Three motor leads leave a drive's cover through an open neck at its top. The neck must be shut round them against dust and fingers.

Datum is the middle of the cover's foot plane: x across the neck, y outward from the foot.

- The opening runs from a soft foam strip at y = 0 to the cover's inner wall at y = 18.
- It is 52 mm wide at the top edge, and widens to 55 mm at 5 mm below it.
- Leads, all at y = 7: 6 mm in diameter at x = −10, 5 mm at x = 1.5, 4 mm at x = 11.5.
- The leads are fixed to the motor and carry plugs at their ends, so they can't be threaded through a hole.
- The cover goes on last, along −y.
- Up to 65 °C, traces of grease.

We need 360 a year.

Soft nitrile stands grease and gives way to an uneven opening. I cut it from 5 mm sheet, thick enough to stay flat across the neck when it is squeezed between cover and bracket.

The block is 55.5 × 20.5 mm, larger than the neck both ways. The cover squeezes it as it goes on, by up to 1.8 mm on each side and 1.7 mm at the wall, and this alone holds it: no screw, no glue.

Each lead has a hole of its own diameter. A 0.5 mm slit runs from each hole to the edge at the foot, so the rubber is opened and slipped over the leads, whatever plug they carry. That edge then presses on the foam strip, which shuts the slits' ends.

The model, in CadQuery:

```python
"""Lead grommet. Slit to go over the three leads, and held between the bracket and the cover's wall. y runs outward from the cover's foot; z = 0 is the neck's top edge, and z runs down."""

import cadquery as cq

CHANNEL_Y = 77
BRACKET_Y = 39
BRACKET_T = 30
GASKET_SET = 1
GROMMET_W, GROMMET_Z, GROMMET_T = 55.5, (-0.8, 19.7), 5  # shuts the neck round the leads
COVER_Y = BRACKET_Y + BRACKET_T + GASKET_SET
HOOD_T = 20
LEADS = {"power": dict(d=6, x=-10, z=40, lane=19), "encoder": dict(d=5, x=1.5, z=99, lane=12.5), "brake": dict(d=4, x=11.5, z=74, lane=6.5)}

grommet = (
    cq.Workplane("XY")
    .box(GROMMET_W, GROMMET_Z[1] - GROMMET_Z[0], GROMMET_T, centered=(True, False, False))
    .translate((0, GROMMET_Z[0], 0))
)
for lead in LEADS.values():
    at_lead = cq.Workplane("XY", origin=(lead["x"], CHANNEL_Y - COVER_Y, 0))
    hole = at_lead.circle(lead["d"] / 2).extrude(GROMMET_T)
    slit = at_lead.center(0, -HOOD_T / 2).rect(0.5, HOOD_T).extrude(GROMMET_T)
    grommet = grommet.cut(hole).cut(slit)

result = grommet
```
